Smouldering fuel in a bee smoker has to be held above the air inlet, at about 400 °C, while air passes up through it. The pot is 99 mm in bore with a flat floor. From that floor, an air tube up to 16 mm wide reaches in from the wall at 180 degrees to the pot's axis, with its top 23 mm up; rivet ends stand 0.5 mm in from the wall 33 mm up, at 145 and 215 degrees. The part goes in through a 97 mm mouth, must stay put when the pot is tipped, and comes out again for cleaning. Fuel is pressed down with up to 80 N, and pieces over 6 mm must not drop through. 10,000 a year.

At 400 °C a tin coat would melt, so this is bare S355, 0.76 mm thick, perforated and bent in a progressive die.

The disc is 96 mm across, to pass the 97 mm mouth. Its 5 mm holes stop the 6 mm pieces; at 9 mm pitch they leave 4 mm webs, and the 61 holes open about 1,200 mm². Its top is 35 mm above the floor, which leaves 11 mm between the tube and its underside.

Three legs, each 10 mm wide, are bent down from the rim. They splay slightly, so that their knees reach just past the bore and spring against the wall, which is to hold the grate without a fastener. A root bend half a degree too steep draws a knee in by 0.25 mm, so with a reach of only 0.2 mm the grate could slide when the pot is tipped. The root bends are therefore 81.7 degrees, which puts the free knees 0.85 mm past the bore and leaves 0.6 mm after such an error. Below the knees the toes turn inward and are rounded, to ride over the rim and rivets on the way in. One leg stands at 162 degrees, between the tube and a rivet. Relief slots 2 mm wide flank each leg's root. The 80 N load on hot legs has to be tested.

The model, in CadQuery:

```python
"""Grate. The legs' knees spring against the wall, and their toes stand on the flat of the floor.

z = 0 is the disc's top. GRATE_H and BOTTOM_Z are heights from the pot's bottom rim, which is 5.2 mm below the floor.
"""

import math
import cadquery as cq

TIN = 0.46
POT_R = 50
RIM_H = 4.2
BOTTOM_R = 1
GRATE_D, GRATE_T, GRATE_R, GRATE_H, GRATE_HOLE, GRATE_PITCH = 96, 0.76, 1.2, 40, 5, 9
LEGS, LEG_FIRST, LEG_W, LEG_ROOT, LEG_RELIEF = 3, 42, 10, 44, 2
LEG_ANGLE = 81.7
LEG_PRESS = 0.85  # the legs are drawn free; in the pot, the wall springs their knees in by this much
TOE_ANGLE, TOE_R = 40, 4  # the toes are turned in and rounded, so that they ride over rim, rivets and blast tube


def sin(angle):
    return math.sin(math.radians(angle))


def cos(angle):
    return math.cos(math.radians(angle))


def around(centre, radius, angle):
    """The point of a bend at an angle from its top, clockwise."""
    return centre[0] + radius * sin(angle), centre[1] + radius * cos(angle)


BOTTOM_Z = RIM_H + BOTTOM_R  # top of the recessed floor
GRATE_HOLES = [(GRATE_PITCH * (i + j % 2 / 2), GRATE_PITCH * sin(60) * j) for i in range(-5, 6) for j in range(-5, 6)]
GRATE_HOLES = [p for p in GRATE_HOLES if math.hypot(*p) < LEG_ROOT - GRATE_HOLE]
LEG_HEADINGS = [LEG_FIRST + 360 / LEGS * i for i in range(LEGS)]
LEG_KNEE = math.sqrt((POT_R - TIN + LEG_PRESS) ** 2 - (LEG_W / 2) ** 2)  # the knee's corners lie LEG_PRESS past the wall's inner face
LEG_L = (LEG_KNEE - LEG_ROOT - GRATE_R - GRATE_T) / cos(LEG_ANGLE)
TOE_SLOPE = LEG_ANGLE + TOE_ANGLE
TOE_L = (GRATE_H - BOTTOM_Z - LEG_L * sin(LEG_ANGLE) - (GRATE_R + GRATE_T) * (1 - cos(TOE_SLOPE))) / sin(TOE_SLOPE)

# the leg's section: centres of the two bends, and the toe's end at the same distance from the sheet
outer = GRATE_R + GRATE_T
root = (LEG_ROOT, -outer)
knee = (root[0] + LEG_L * cos(LEG_ANGLE), root[1] - LEG_L * sin(LEG_ANGLE))
toe = (knee[0] + TOE_L * cos(TOE_SLOPE), knee[1] - TOE_L * sin(TOE_SLOPE))
knee_middle = LEG_ANGLE + TOE_ANGLE / 2

leg = (
    cq.Workplane("XZ")
    .moveTo(*around(root, outer, 0))
    .threePointArc(around(root, outer, LEG_ANGLE / 2), around(root, outer, LEG_ANGLE))
    .lineTo(*around(knee, outer, LEG_ANGLE))
    .threePointArc(around(knee, outer, knee_middle), around(knee, outer, TOE_SLOPE))
    .lineTo(*around(toe, outer, TOE_SLOPE))
    .lineTo(*around(toe, GRATE_R, TOE_SLOPE))
    .lineTo(*around(knee, GRATE_R, TOE_SLOPE))
    .threePointArc(around(knee, GRATE_R, knee_middle), around(knee, GRATE_R, LEG_ANGLE))
    .lineTo(*around(root, GRATE_R, LEG_ANGLE))
    .threePointArc(around(root, GRATE_R, LEG_ANGLE / 2), around(root, GRATE_R, 0))
    .close()
    .extrude(LEG_W / 2, both=True)
    .edges(">>Z[1]")  # through the sheet, at the toe's corners
    .fillet(TOE_R)
)

# the gap in the disc for a leg, with a relief slot on each side of its root
notch = (
    cq.Workplane("XY")
    .center(LEG_ROOT + GRATE_D / 2, 0)
    .rect(GRATE_D, LEG_W + LEG_RELIEF)
    .extrude(-GRATE_T)
)
reliefs = (
    cq.Workplane("XY")
    .pushPoints([(LEG_ROOT - LEG_RELIEF + GRATE_D / 2, side * (LEG_W + LEG_RELIEF) / 2) for side in (-1, 1)])
    .slot2D(GRATE_D, LEG_RELIEF)
    .extrude(-GRATE_T)
)
notch = notch.union(reliefs)

grate = (
    cq.Workplane("XY")
    .circle(GRATE_D / 2)
    .pushPoints(GRATE_HOLES)
    .circle(GRATE_HOLE / 2)
    .extrude(-GRATE_T)
)
for heading in LEG_HEADINGS:
    grate = grate.cut(notch.rotate((0, 0, 0), (0, 0, 1), heading))
    grate = grate.union(leg.rotate((0, 0, 0), (0, 0, 1), heading))

result = grate
```
